- A rotor of about 2.5 kg turns at up to 3000 rpm and has to be balanced. This part offers metal to remove at each end of its core; 40,000 are needed a year.
- It sits on the core's own shaft seat, 36.04 mm across, and must stay put without turning.
- The seat is 65 mm long, measured from a 40 mm collar with an R0.5 fillet at its foot. The core takes 58 to 58.5 of that, and two of these parts share the rest.
- Strong magnets lie on the core out to 71 mm across. They end 0.5 mm from this part, which mustn't draw their flux.
- The whole rotor passes through a 74 mm bore at assembly.

Steel half a millimetre from the magnets' ends would short part of their flux, so the ring is brass. Brass is also dense: a drilled pit 4 mm across and 2 deep, at a radius of 31, takes off 0.21 g and corrects 6.6 g mm.

A plain flat ring is quickest to blank from strip. Only the bore is then turned, since it sets the grip. At 35.98 it is 0.06 mm under the seat, which holds the ring without a key.

Two rings of 3 mm and the longest core add up to 64.5 mm, within the 65 of the seat. The outside is 70 mm: far out, where removed metal counts most, and still 2 mm clear of the assembly bore all round.

Both ends of the bore are bevelled by 0.5 mm, so the ring can go on either way round. The leading bevel starts it on the shaft and, at the collar, clears the fillet.

The model, in build123d:

```python
"""Balance ring. Brass, so that it takes no flux from the magnets' ends."""

from build123d import *

ROTOR_BORE = 36
BALANCE_D, BALANCE_T = 70, 3
CORE_FIT = 0.04
BALANCE_FIT = 0.06


def half_section(corners):
    """A face to revolve about Z. A corner is (diameter, z), followed by "C" or "R" and a size where it is chamfered or rounded."""
    with BuildSketch(Plane.XZ) as section:
        with BuildLine():
            Polyline(*[(d / 2, z) for d, z, *_ in corners], close=True)
        make_face()
        for d, z, *edge in corners:
            if edge:
                {"C": chamfer, "R": fillet}[edge[0]](section.vertices().sort_by_distance((d / 2, z, 0))[0], edge[1])
    return section.sketch


CORE_SEAT = ROTOR_BORE + CORE_FIT
BALANCE_ID = CORE_SEAT - BALANCE_FIT
BALANCE_BORE = [(BALANCE_ID + 4, BALANCE_T), (BALANCE_ID, BALANCE_T, "C", 0.5), (BALANCE_ID, 0.5), (BALANCE_ID + 1, 0)]

with BuildPart() as ring:
    revolve(half_section(BALANCE_BORE[1:] + [(BALANCE_D, 0), (BALANCE_D, BALANCE_T)]), Axis.Z)

result = ring.part
```
